- Closes the service window in the cap over a robot's elbow joint. Two per robot, 20 a year.
- Datum: centre of the window, on the cap's flat top.
- Window: 62 mm across. The flat top round it reaches out to 74 mm.
- A lug, level with the top, runs into the window. It has a 2.3 mm pilot hole for a 2.9 mm tapping screw (head 5.5 mm) at x −17, y 13.
- Cable plugs below stand up to 0.5 mm above the cap's top, as far out as 29 mm from the centre.
- It carries no load but knocks from hands and sleeves. Dry, indoors, in plain view.

Plugs that rise above the seat rule out a flat plate, so the disc is a shallow dome: 70 mm across, 7 mm high and 2.5 mm thick at the middle. Its underside is still about 1 mm above the seat at a radius of 29 mm, which clears the plugs.

PA12 printed from powder needs no tool for 20 pieces a year, and tumbling smooths the face that people see.

Three pegs of 3 mm reach 2 mm into the window and centre the disc with 0.3 mm of play. One screw then suffices. Its head sinks into a 6.2 mm well and bears on a 2 mm floor. A small post under the well stands on the lug, so tightening the screw does not bend the dome.

The model, in build123d:

```python
"""Elbow disc."""

from functools import cache
from build123d import *

UP = (Align.CENTER, Align.CENTER, Align.MIN)
CAP_WALL = 2.5
DISC_RADIUS = 35
DISC_CROWN = 7
DISC_SCREW = (-17, 13)


@cache
def make_elbow_disc():
    with BuildPart() as disc:
        with BuildSketch(Plane.XZ):
            with BuildLine():
                Polyline((0, DISC_CROWN), (0, DISC_CROWN - CAP_WALL), (14, DISC_CROWN - CAP_WALL - 0.5), (DISC_RADIUS - 6, 1), (DISC_RADIUS - 5, 0), (DISC_RADIUS, 0), (DISC_RADIUS, 1))
                TangentArc((0, DISC_CROWN), (DISC_RADIUS, 1), tangent=(1, 0))
            make_face()
        revolve(axis=Axis.Z)
        with Locations(DISC_SCREW):
            Cylinder(4.5, 3.5, align=UP)
        with PolarLocations(DISC_RADIUS - 5.8, 3, start_angle=90):
            Cylinder(1.5, 4)
        with Locations((*DISC_SCREW, DISC_CROWN)):
            CounterBoreHole(1.6, 3.1, DISC_CROWN - 2)
    return disc.part


result = make_elbow_disc()
```
